- Joins a servo motor to the back of a strain wave reducer in a robot's waist and shoulder, and keeps the grease in.
- Datum: the reducer's rear face. It has a 79 mm bore behind an O-ring recess 83 mm wide and 1.2 deep, and eight M3 threads, 10 deep, on a 94 mm circle, the first 22.5° from horizontal.
- Motor: 80 mm square frame, pilot 70 x 3, four 5.5 mm holes on a 90 mm circle at 45°. Its face must stand 12 mm behind the datum, which sets the cam's place.
- Loads: 7 N m peak motor torque, 207 N cam thrust, a 3.2 kg motor overhanging.
- Motor and adapter are withdrawn backwards together. At the shoulder they pass a fixed body that fills everything beyond 41 mm sideways and 16 mm below the axis; its corner is bevelled by 2 mm.
- Needed: 600 a year.

The adapter must centre two parts on one axis, so I turn it from 6061-T6. A 12 mm flange sets the motor's distance and gives the four M5 threads their length. Its 70 mm bore takes the motor's pilot. The 78.98 mm spigot is 2.5 mm long, to reach past the 1.2 mm recess into the reducer's bore.

With a 100 mm rim, the M3 screws on the 94 mm circle stand just outside the motor's flat sides, where a long key reaches them from behind. At 7 N m they share only 7 / 0.047 = 150 N.

The rim would foul the fixed body on the way out, so a 22 mm round notch cuts 6.5 mm into it. That removes one screw place and leaves seven. Both joints use the notched piece. A groove 2.8 wide and 1.6 deep in the motor face holds a 2 mm O-ring.

The model, in CadQuery:

```python
"""Large motor adapter."""

import math
import cadquery as cq

LEAD_IN = 0.5
PLAY = 0.02  # off the diameter of a spigot
CLEARANCE = {3: 3.4, 4: 4.5, 5: 5.5, 6: 6.6, 8: 9}


def polar(radius, angle):
    return radius * math.cos(math.radians(angle)), radius * math.sin(math.radians(angle))


def ring(circle, count, start=0):
    return [polar(circle / 2, start + 360 * k / count) for k in range(count)]


# the reducer
pilot_l = 4
mouth = 79
adapter, adapter_l, adapter_circle = 100, 12, 94
notch_d, notch_radius, notch_angle = 22, 54.5, 64
ADAPTER_SCREW = 3
ADAPTER_SCREWS = 8

# the motor
motor_pilot = 70
motor_circle, motor_screw, motor_count = 90, 5, 4

C = LEAD_IN
O_GROOVE = (2.8, 1.6)  # wide, deep


def adapter_profile():
    """z = 0 is the seat of the reducer's flange. Its rear face, the datum, is at z = -4, and the motor sits 12 below that. At the shoulder +y points down."""
    face, low, out, bore, spigot = -pilot_l, -pilot_l - adapter_l, adapter / 2, motor_pilot / 2, (mouth - PLAY) / 2
    return [
        (bore + C, low),
        (out - C, low),
        (out, low + C),
        (out, face - C),
        (out - C, face),
        (spigot, face),
        (spigot, face + 2.5 - C),
        (spigot - C, face + 2.5),
        (bore, face + 2.5),
        (bore, low + C),
    ]


def adapter_screws():
    """A screw goes into each of the reducer's holes but the one under the notch."""
    spots = ring(adapter_circle, ADAPTER_SCREWS, 180 / ADAPTER_SCREWS)
    return [p for p in spots if math.dist(p, polar(notch_radius, notch_angle)) > notch_d / 2]


# The motor's side, with z pointing out of the metal
adapter_back = cq.Workplane(cq.Plane((0, 0, -pilot_l - adapter_l), (0, 1, 0), (0, 0, -1)))

# The bore of the O-ring under the motor's face is 4 over its pilot
groove = motor_pilot + 4 - 0.6

plate = cq.Workplane("XZ").polyline(adapter_profile()).close().revolve(360, (0, 0), (0, 1))

# O-ring groove
plate = (
    plate.copyWorkplane(adapter_back)
    .circle(groove / 2 + O_GROOVE[0])
    .circle(groove / 2)
    .cutBlind(-O_GROOVE[1])
)

# Screws into the reducer
plate = (
    plate.copyWorkplane(adapter_back)
    .pushPoints(adapter_screws())
    .circle(CLEARANCE[ADAPTER_SCREW] / 2)
    .cutBlind(-adapter_l)
)

# Notch
plate = (
    plate.copyWorkplane(adapter_back)
    .pushPoints([polar(notch_radius, notch_angle)])
    .circle(notch_d / 2)
    .cutBlind(-adapter_l)
)

# Threads for the motor, at their major diameter
plate = (
    plate.copyWorkplane(adapter_back)
    .pushPoints(ring(motor_circle, motor_count, 45))
    .circle(motor_screw / 2)
    .cutBlind(-adapter_l)
)

result = plate
```
